A clear ring, through which trainees steer a thin magnetic thread, has to be held upright above a base plate. We need 160 of these supports a year.

- Lower end: it is cemented in an acrylic pocket 3.6 mm across, with a flat 1.5 mm from the axis and a 1 mm radius where flat and round meet. Pockets are 6.5, 9 or 10 mm deep.
- The ring's centre sits 43.5 mm above the pocket's floor, on the pocket's axis. The ring's own axis points toward the pocket's flat.
- The acrylic ring is 2 mm thick and 7 mm across. Its underside is flat, 3.2 mm below its centre, with a tab under the middle 1.2 mm wide and 1.2 mm long.
- The ring's bore, 4 mm at most, stays clear. In two of every eight it holds a guide tube instead of the thread.
- A foot with a 3.6 mm bore is slid down over the support from above.
- The thread pushes with less than 0.1 N. A strong magnet passes nearby.
- It should hide as little of the view as possible.

The pocket and the foot both call for a round of about 3.5 mm, so I saw clear acrylic rod of that size and machine its ends. It cements to its neighbours, and the magnet leaves it alone.

The length is 41.3 mm: 43.5 less 3.2 to the ring's flat, plus a 1 mm slot. The slot is 2.15 mm wide for the 2 mm ring, and its cheeks end 0.2 mm below the bore. Under it a 2.5 mm socket, 1.5 mm deep, centres the tab, whose diagonal is 2.33 mm.

At the lower end a flat 1.45 mm from the axis sets the heading. It is 10.2 mm long, to suit the deepest pocket. Its corners clear the pocket's radii once the post shifts 0.02 mm to the round side, which the play allows. In the shallowest pocket the flat shows above the base.

Both ends have 0.3 mm chamfers.

CAD program (FreeCAD, mm):

```python
"""Post A."""

import FreeCAD as App
import Part
from FreeCAD import Vector

RING_T = 2.0
RING_FLAT = 3.2  # it stands on this flat
POST_D = 3.5
POST_REACH = {"A": 43.5, "B": 48.5, "C": 54.0}  # from the lower end to the ring's centre
SLOT_DEPTH = 1.0  # two cheeks hold the ring upright, and end under its bore
TAB_SOCKET_D, TAB_SOCKET_L = 2.5, 1.5
BEVEL = 0.3  # the post narrows to the ring
KEY_FLAT, KEY_L = 1.45, 10.2  # a flat at the lower end turns the ring square to the course
SLOT_PLAY = 0.15
LEAD_IN = 0.3
SLOT_W = RING_T + SLOT_PLAY


def post_length(kind):
    return POST_REACH[kind] - RING_FLAT + SLOT_DEPTH


kind = "A"

length = post_length(kind)
post = Part.makeCylinder(POST_D / 2, length)
post = post.makeChamfer(LEAD_IN, [e for e in post.Edges if abs(e.CenterOfMass.z) < 1e-4])
post = post.makeChamfer(BEVEL, [e for e in post.Edges if abs(e.CenterOfMass.z - length) < 1e-4])

key = Part.makeBox(POST_D, POST_D, KEY_L, Vector(KEY_FLAT, -POST_D / 2, 0))
post = post.cut(key)

slot = Part.makeBox(SLOT_W, 2 * POST_D, SLOT_DEPTH, Vector(-SLOT_W / 2, -POST_D, length - SLOT_DEPTH))
post = post.cut(slot)

socket_depth = SLOT_DEPTH + TAB_SOCKET_L
socket = Part.makeCylinder(TAB_SOCKET_D / 2, socket_depth, Vector(0, 0, length - socket_depth))
post = post.cut(socket)

result = post.removeSplitter()
Part.show(result)
```
